Three infrared obstacle sensors look out through the front bumper of a round floor robot, and this part must hide them while letting their light through. The bumper's skin is 2.4 mm thick. Its face has a radius of 139.8 mm at 41 mm above the floor and leans inward by 0.015 mm per mm of height. The sensors' panes lie from 44.8 to 52.8 mm above the floor and up to 98.8 mm to each side of the nose.

The part should read as one dark line round nearly the whole front half. The bumper ends about level with the robot's axis. Heights from 40 to 60 mm are free, and the bumper will be recessed to suit. A rubber buffer below stands 1.4 mm proud and takes most knocks. We need 20,000 a year, for indoor use.

The part has to look black and pass infrared, so I use an infrared-clear black polycarbonate, injection moulded. It lies flush with the bumper's face, where the buffer shields it. At 1.2 mm thick it leaves about half of the 2.4 mm skin behind it for the recess.

It runs from 41 to 54 mm high, which covers the panes with 3.8 mm below and 1.2 mm above. The mould opens toward the nose. A half ring would have no draft at its ends, so I stop the band 12 mm ahead of the axis, where its face still stands 5 degrees off the opening direction. Upper and lower edges slope by 0.12 mm per mm and open outward, so the band enters its recess like a shallow plug. The end corners are rounded, 8 mm below and 3 mm above.

The part in FreeCAD (millimetres):

```python
"""Sensor band."""

import FreeCAD as App
import Part
from FreeCAD import Vector

R = 140
SEAM = 27
WALL_LEAN = (R - 139.4) / (66.5 - SEAM)
BAND_Z, BAND_T, BAND_END = (41, 54), 1.2, -12


def turned(points):
    """A half section (radius, z) revolved about Z."""
    corners = [Vector(r, 0, z) for r, z in points]
    face = Part.Face(Part.makePolygon(corners + corners[:1]))
    return face.revolve(Vector(0, 0, 0), Vector(0, 0, 1), 360)


def skin_layer(z0, z1, deep, high, bevel):
    """A ring on the bumper's face, from deep under it to high above it; its edges open outward by bevel a millimetre."""
    r = lambda z, off: R - (z - SEAM) * WALL_LEAN + off
    return turned([(r(z0, -deep), z0 + bevel * deep), (r(z0, high), z0 - bevel * high), (r(z1, high), z1 + bevel * high), (r(z1, -deep), z1 - bevel * deep)])


def band_form(grow, high):
    end = BAND_END + grow
    z0, z1 = BAND_Z[0] - grow - 0.6, BAND_Z[1] + grow + 0.6
    ends = Part.makeBox(300, end + 150, z1 - z0, Vector(-150, -150, z0))
    for z, radius in ((z0, 8), (z1, 3)):
        edges = [e for e in ends.Edges if e.CenterOfMass.isEqual(Vector(0, end, z), 1e-4)]
        ends = ends.makeFillet(radius, edges)
    return skin_layer(BAND_Z[0] - grow, BAND_Z[1] + grow, BAND_T + grow / 4, high, 0.12).common(ends)


band = band_form(0, 0)

result = band
Part.show(result)
```
